The front edge of a console's fold-down lid needs a body that guides two catches and closes the lid's end, 4,000 a year. With the lid shut, and measured back from the rack's front posts, out from the mid-plane and up from the underside, a 1 mm bezel covers its face at 22 up and a steel back lies on it at 41.5 up.
On each side a bolt, 8 x 2 mm, centred 11 back and 24.2 up, slides 6 mm outward to a strike 215.5 out and takes a 100 N forward pull; a thumb release with a 3 mm stem, its outer face 180 out when latched, moves it from the front, against a 6.5 mm spring. The handle fills the middle, to 121.3 out. Side frames have a top flange from 207 out, with its underside 41.5 up, and slides begin 22 back; the lid may arrive up to 7 mm ajar.

Guides, stops, spring seats and screw bosses all come in one moulding, in flame-retardant PC-ABS. Walls are 2.1 to 2.5 mm and the floor 2.2 mm, with 0.6° of draft.

Every guide is a notch open towards the bezel. Catches drop in from that side, the bezel then traps them, and the mould needs no side cores for them. Each bolt is guided by the side wall and by a rib 92 mm further in, which keeps it from tilting under its spring.

The front wall's slot is 9.2 mm long. With a 3 mm stem in it, its ends set the 6 mm travel. A rib 26 mm from the stem seats the spring.

On each side a shoe reaches 3.5 mm under the frame's flange. Its 30° slope drops 7.5 mm, so closing the drawer presses down a lid left ajar. The side wall above each shoe is formed by the mould's back half, so this strip leans inward by 0.6° from the shoe up to the steel back. With the draft of the wall below it, it would lean outward towards the back, an undercut of up to 0.06 mm. The strip is up to 7.8 mm tall, and its slope takes off 0.15 mm at the steel back: the 0.06 mm of undercut, 0.08 mm of draft and 0.01 mm to spare. Two horns at the front flank the handle.

The part in FreeCAD (millimetres):

```python
"""Lid head."""

from math import degrees, radians, tan
import FreeCAD as App
import Part
from FreeCAD import Vector

HEIGHT = 43.5
THIN = 1
PLATE = 2
BOSS_D = 6
PILOT_D = 2.4
DRAFT = 0.6
PLAY = 0.25  # between coated sheets that slide together
FRAME_Y = 219.5
FACE_Z, BACK_Z = 22, 42.5
BEZEL_Z, PAN_Z = FACE_Z + THIN, BACK_Z - THIN  # their inner faces
LCD = (296.5, 358.5, 10.5)
LCD_SPACER = 10
ARM_Y = LCD[1] / 2 + LCD_SPACER + PLAY
LID_Y = ARM_Y + 2 * (PLAY + THIN)  # outward from the arm: play, bezel, play, pan
HEAD_X, HEAD_Y, HORN_X, HORN_Y, GAP_X = (-13, 18), 204, -26, (122.5, 130, 143), -7
HEAD_WALL, HEAD_FLOOR_Z, RIM = 2.5, 39.3, 1.5
BOLT_X, BOLT_W, BOLT_Z, BOLT_TRAVEL = 11, 8, 24.2, 6
SHOE_X, SHOE_SLOPE, SHOE_Z = (1, 5, HEAD_X[1]), radians(30), HEIGHT - PLATE - 0.3
SHOE_Y = (HEAD_Y - 1, HEAD_Y + 6.5)
SHOE_WALL_Y = HEAD_Y - 0.15  # the side wall above the shoes, at the steel back
STEM_Y, STEM_T, RELEASE_Z, RELEASE_H = 180, 3, 31.2, 12
RIB_Y = (151, 190)
GUIDE_RIB_Y = 112
SPRING_X = -3
SIDES = (1, -1)

FACE_SCREWS = [(2.5, 197), (2.5, -197), (12.5, 0)]
HEAD_SCREWS = FACE_SCREWS + [(x, s * y) for x, y in ((12.5, 196.5), (0.5, 95)) for s in SIDES]


def outline(corners, z, inset):
    """The edges of a sketch with clockwise corners, moved inward by the inset."""
    points = [Vector(c[0], c[1], z) for c in corners]
    bends = []
    for i, (x, y, *r) in enumerate(corners):
        before = (points[i] - points[i - 1]).normalize()
        after = (points[(i + 1) % len(points)] - points[i]).normalize()
        n1, n2 = [Vector(d.y, -d.x, 0) for d in (before, after)]  # both point inward
        miter = (n1 + n2) * (1 / (1 + n1.dot(n2)))
        if r:
            radius = r[0] if before.cross(after).z < 0 else -r[0]  # negative in a hollow corner
            centre = points[i] + miter * radius
            middle = (n1 + n2).normalize()
            bends.append([centre - n * (radius - inset) for n in (n1, middle, n2)])
        else:
            bends.append([points[i] + miter * inset])
    edges = []
    for i, bend in enumerate(bends):
        edges.append(Part.makeLine(bends[i - 1][-1], bend[0]))
        if len(bend) == 3:
            edges.append(Part.Arc(*bend).toShape())
    return edges


def prism(corners, z, height, draft=0):
    """A sketch extruded from z, up or down, narrowing by the draft angle."""
    start = outline(corners, z, 0)
    end = outline(corners, z + height, abs(height) * tan(radians(draft)))
    faces = [Part.Face(Part.Wire(start)), Part.Face(Part.Wire(end))]
    for a, b in zip(start, end):
        a1, a2 = [v.Point for v in a.Vertexes]
        b1, b2 = [v.Point for v in b.Vertexes]
        if isinstance(a.Curve, Part.Circle):
            angle = degrees(a.LastParameter - a.FirstParameter)
            faces.append(Part.makeLine(a1, b1).revolve(a.Curve.Center, a.Curve.Axis, angle))
        else:
            faces.append(Part.Face(Part.makePolygon([a1, a2, b2, b1, a1])))
    return Part.Solid(Part.Shell(faces))


def patch(xs, ys):
    """A rectangle between two values on each axis."""
    (x1, x2), (y1, y2) = sorted(xs), sorted(ys)
    return [(x1, y1), (x1, y2), (x2, y2), (x2, y1)]


def bosses(body, points, depth):
    """Moulded bosses for thread-forming screws, widening from their mouths."""
    places = [Vector(x, y, BEZEL_Z) for x, y in points]
    up = Vector(0, 0, 1)
    flare = depth * radians(DRAFT)
    boss = [Part.makeCone(BOSS_D / 2, BOSS_D / 2 + flare, depth, p, up) for p in places]
    pilot = [Part.makeCone(PILOT_D / 2 + flare / 2, PILOT_D / 2 - flare / 2, depth, p, up) for p in places]
    return body.multiFuse(boss).cut(pilot)


def symmetric(*half):
    """A sketch from half of its corners: (x, y), or (x, y, radius)."""
    return [*half, *[(x, -y, *r) for x, y, *r in half[::-1]]]


def head_face(inset):
    (front, rear), (gap, tip, root) = HEAD_X, HORN_Y
    return symmetric((GAP_X + inset, gap + inset, 3 + inset), (HORN_X + inset, gap + inset, 3 - inset),
                     (HORN_X + inset, tip - 0.4 * inset, 8 - inset), (front + inset, root - 0.4 * inset, 14 + inset),
                     (front + inset, HEAD_Y - inset, 5 - inset), (rear - inset, HEAD_Y - inset))


def gate(xs, ys, depth):
    """A notch in the head's walls and ribs, open toward the bezel."""
    return prism(patch(xs, ys), FACE_Z, depth - FACE_Z, DRAFT)


def shoe(ys, depth):
    """A ramp on the head's side. It runs under the frame's top flange, and presses down a lid that was left ajar."""
    front, crest, rear = SHOE_X
    top = [(front, SHOE_Z), (crest, SHOE_Z), (rear, SHOE_Z - (rear - crest) * tan(SHOE_SLOPE))]
    points = [Vector(x, min(ys), z) for x, z in top + [(x, z + depth) for x, z in top[::-1]]]
    return Part.Face(Part.makePolygon(points + points[:1])).extrude(Vector(0, max(ys) - min(ys), 0))


deep = HEAD_FLOOR_Z - FACE_Z
head = (
    prism(head_face(0), HEAD_FLOOR_Z, -deep, DRAFT)
    .cut(prism(head_face(HEAD_WALL - 0.2), FACE_Z, deep, DRAFT))
    .fuse(prism(head_face(0), HEAD_FLOOR_Z, PAN_Z - HEAD_FLOOR_Z))
)

# ribs
ribs = []
for s in SIDES:
    for y in RIB_Y:
        ribs.append(((HEAD_X[0] + 1.5, HEAD_X[1] - 1.5), (s * y, s * (y - 1.8))))
    for y in (56.8, GUIDE_RIB_Y):
        ribs.append(((GAP_X + 1.5, HEAD_X[1] - 1.5), (s * y, s * (y - 1.8))))
for x, y in HEAD_SCREWS[2:5]:  # these bosses join the rear wall
    ribs.append(((x + 1.6, HEAD_X[1] - 1.5), (y - 2.6, y + 2.6)))
for xs, ys in ribs:
    head = head.fuse(prism(patch(xs, ys), HEAD_FLOOR_Z, BEZEL_Z - HEAD_FLOOR_Z, DRAFT))

# the bezel's seat
head = head.cut(prism(head_face(RIM - 0.3), FACE_Z, THIN))
head = head.cut(prism(patch((0, HEAD_X[1]), (-LID_Y, LID_Y)), FACE_Z, THIN))

head = bosses(head, HEAD_SCREWS, HEAD_FLOOR_Z - BEZEL_Z)
for x, y in HEAD_SCREWS:
    head = head.cut(Part.makeCylinder(PILOT_D / 2, PAN_Z - HEAD_FLOOR_Z, Vector(x, y, HEAD_FLOOR_Z)))

for s in SIDES:
    # the mould's back half forms the side wall above the shoe, so there it leans inward towards the back
    above = shoe([s * y for y in SHOE_Y], deep)
    relief = prism(patch((SHOE_X[0] - 1, SHOE_X[2] + 1), (s * SHOE_WALL_Y, s * FRAME_Y)), PAN_Z, -deep, DRAFT).common(above)
    head = (
        head
        .cut(gate((BOLT_X - BOLT_W / 2 - 0.25, BOLT_X + BOLT_W / 2 + 0.25), (s * (GUIDE_RIB_Y - 5), s * FRAME_Y), BOLT_Z + PLATE / 2 + 0.2))
        .cut(gate((HEAD_X[0] - 1, HEAD_X[0] + 4), (s * (STEM_Y - STEM_T - BOLT_TRAVEL - 0.1), s * (STEM_Y + 0.1)), RELEASE_Z + RELEASE_H / 2 + 0.3))
        .cut(gate((SPRING_X - 2.4, SPRING_X + 2.4), (s * (RIB_Y[0] - 3), s * (RIB_Y[0] + 1)), RELEASE_Z + 2.3))
        .cut(relief)
        .fuse(shoe([s * y for y in SHOE_Y], -HEAD_WALL))
    )

result = head.removeSplitter()
Part.show(result)
```
